We need a buoyant block for under the roof of a pool cleaner, so that the machine turns upright as it sinks. Two go into each machine, one a side, which makes 300,000 a year.

Each must lift with at least 0.6 N and keep doing so at 2 m depth, in chlorinated water. It hangs on two posts that point down from the roof, 56 mm apart. Measure from the midpoint between the posts' tips. The posts are 6.8 mm across at the tip and 7.3 mm at 22 mm above it, where ribs at their foot stop the block. A screw with an 11 mm washer closes each tip.

Between the electronics pod and the shell there is room for about 40 mm across the posts' line and 110 mm along it. The shell curves inward at the upper outer edge.

For 0.6 N I need a little over 60 cm³ of displacement, plus the block's own weight. Closed-cell foam gives that without a hollow body that could leak, but 2 m of water puts 0.2 bar on it, which squeezes a soft foam.

The height is set at 22 mm by ribs and washers. With 36 × 106 mm in plan, the block displaces about 76 cm³ after its holes and rounded edges. That is 0.75 N before its own weight. At 100 kg/m³ the block weighs 7.6 g, which takes 0.075 N. A foam so soft that it shrinks as its gas does would lose up to a sixth of its volume at 2 m, another 0.12 N, and lift only about 0.55 N. So the order must name a cross-linked closed-cell EVA or polyethylene foam of at most 100 kg/m³ that loses no more than 8% of its volume under 0.2 bar. That leaves 0.61 N at 2 m. Samples must still be weighed and held under that pressure before the foam is chosen.

It is pressed in a two-part mould. The sides lean 2° and the corners have a 10 mm radius. The upper edge is rounded by 5 mm, where the shell curves in.

Two through holes taper from 8.2 mm at the top to 7.4 mm at the bottom, so they follow the posts with 0.3 to 0.4 mm of gap a side. The 11 mm washer still overlaps the foam by 1.8 mm all round, and the block needs no inserts or glue.

The model, in CadQuery:

```python
"""Float."""

from math import radians, tan
import cadquery as cq

SIDES = (1, -1)
LARGE = (3.5, 2.8, 3.9, 7.4)
BOSS = 3
FLOAT = (36, 106, 22)
FLOAT_PITCH = 56


def lean(height, draft):
    return abs(height) * tan(radians(draft))


def pin(d, z0, z1, at, draft):
    """A boss or a core pin: d across at z0, and narrower by its draft toward z1."""
    return cq.Solid.makeCone(
        d / 2,
        d / 2 - lean(z1 - z0, draft),
        abs(z1 - z0),
        cq.Vector(*at, z0),
        cq.Vector(0, 0, 1 if z1 > z0 else -1),
    )


plan = cq.Sketch().rect(FLOAT[0], FLOAT[1]).vertices().fillet(10).reset()

foam = (
    cq.Workplane("XY")
    .placeSketch(plan)
    .extrude(FLOAT[2], taper=2)
    .faces(">Z")
    .edges()
    .fillet(5)
)
for s in SIDES:
    foam = foam.cut(cq.Workplane(obj=pin(LARGE[BOSS] + 0.8, FLOAT[2], 0, (0, s * FLOAT_PITCH / 2), 1)))

result = foam
```
